- Each servo has two of these, so 100,000 are needed a year. Each turns with a 1.2 mm thick brass wheel at one end and drives the next wheel at 4 to 1.
- Turns on a fixed, hardened pin of Ø1.99 mm, in grease, at up to 6,700 rpm.
- Driven wheel: 48 teeth, module 0.3, 20°, shifted in by 0.3 module, on an axis 9 mm away. Measured from the pinion's brass-wheel end, it lies between 1.9 and 3.7 mm.
- Worst load: 69 N along the teeth, over 1.8 mm of face, and 0.13 N m from the brass wheel.
- Fixed faces or other gears lie beyond both ends, up to 4.1 mm apart. The pinion's ends must take the thrust, not the brass wheel.

The ratio sets 12 teeth, and a shift of 0.3 module keeps them from being undercut. At the root, 69 N over 1.8 mm of face gives about 69 / (1.8 × 0.3 × 0.35) = 365 MPa. That is beyond free-cutting brass, so I take 16MnCr5, hobbed and case-hardened.

The pinion is 3.8 mm long, which leaves up to 0.3 mm of float. Its bore is reamed to 2.02 mm, for grease and for what the quench may move. Half a millimetre of steel remains between the bore and the tooth roots.

To carry the brass wheel, the teeth run the whole length but are turned down from 4.38 to 3.8 mm over the last 1.3 mm. The low teeth key the wheel, and the shoulder stops it squarely when it is pressed on. The stub ends 0.1 mm beyond the wheel, so hard steel takes the thrust.

CAD program (build123d, mm):

```python
"""Middle pinion."""

from collections import namedtuple
from math import acos, cos, pi, radians, sin, tan
from build123d import *

Mesh = namedtuple("Mesh", "module pinion wheel shift")
MIDDLE_MESH = Mesh(0.3, 12, 48, 0.3)
PRESSURE_ANGLE, BACKLASH, TOOTH_CHAMFER = 20, 0.015, 0.15  # each tooth is thinner by the backlash
GEAR_BORE = 2.02  # reamed 0.03 over the pin's size, for the quench and the grease
MIDDLE_PINION_H = 3.8
FIRST_WHEEL_H = 1.2
PINION_PROUD = 0.1
MIDDLE_STUB = 3.8
MIDDLE_STUB_L = FIRST_WHEEL_H + PINION_PROUD


def tip_d(module, teeth, shift):
    return module * (teeth + 2 + 2 * shift)


def tooth_gaps(module, teeth, shift, thinning=BACKLASH, root_fillet=0):
    """The gaps between involute teeth, with a tooth on +x."""
    angle, pitch_r = radians(PRESSURE_ANGLE), module * teeth / 2
    base_r, root_r = pitch_r * cos(angle), pitch_r - module * (1.25 - shift)
    start_r, end_r = max(base_r, root_r + root_fillet), tip_d(module, teeth, shift) / 2 + 0.1 * module
    thickness = module * (pi / 2 + 2 * shift * tan(angle)) - thinning

    def flank(r, side):
        roll = acos(min(base_r / r, 1))
        half_gap = pi / teeth - thickness / (2 * pitch_r) - (tan(angle) - angle) + (tan(roll) - roll)
        return r * cos(half_gap), side * r * sin(half_gap)

    with BuildSketch() as gap:
        with BuildLine():
            for side in (1, -1):
                ThreePointArc(*[flank(r, side) for r in (start_r, (2 * start_r + end_r) / 3, end_r)])
            Polyline(flank(end_r, 1), (end_r + module, 0), flank(end_r, -1))
            if root_fillet:
                x, y = flank(start_r, 1)
                floor = {side: (x - root_fillet, side * (y - root_fillet)) for side in (1, -1)}
                Line(*floor.values())
                for side in (1, -1):
                    TangentArc(floor[side], flank(start_r, side), tangent=(0, side))
            else:
                Polyline(*[flank(r, side) for r, side in dict.fromkeys([(start_r, 1), (root_r, 1), (root_r, -1), (start_r, -1)])])
        make_face()
    with BuildSketch() as gaps:
        with PolarLocations(0, teeth, start_angle=180 / teeth):
            add(gap.sketch)
    return gaps.sketch


def pinion_gaps(mesh, thinning=BACKLASH):
    return tooth_gaps(mesh.module, mesh.pinion, mesh.shift, thinning)


def pinion_d(mesh):
    return tip_d(mesh.module, mesh.pinion, mesh.shift)


def pinion_profile(mesh, height, stub=0, stub_l=0):
    """Radius and height along the outside of a pinion's blank; the stub is at the top."""
    tip_r, c = pinion_d(mesh) / 2, TOOTH_CHAMFER
    end_r = stub / 2 or tip_r
    shoulder = [(tip_r, height - stub_l), (end_r, height - stub_l)] if stub else []
    return [(tip_r - c, 0), (tip_r, c), *shoulder, (end_r, height - c), (end_r - c, height)]


mesh = MIDDLE_MESH
height = MIDDLE_PINION_H
bore = GEAR_BORE
stub = MIDDLE_STUB
stub_l = MIDDLE_STUB_L

with BuildPart() as gear:
    with BuildSketch(Plane.XZ):
        Polygon((bore / 2, 0), *pinion_profile(mesh, height, stub, stub_l), (bore / 2, height), align=None)
    revolve(axis=Axis.Z)
    extrude(pinion_gaps(mesh), amount=height, mode=Mode.SUBTRACT)

result = gear.part
```
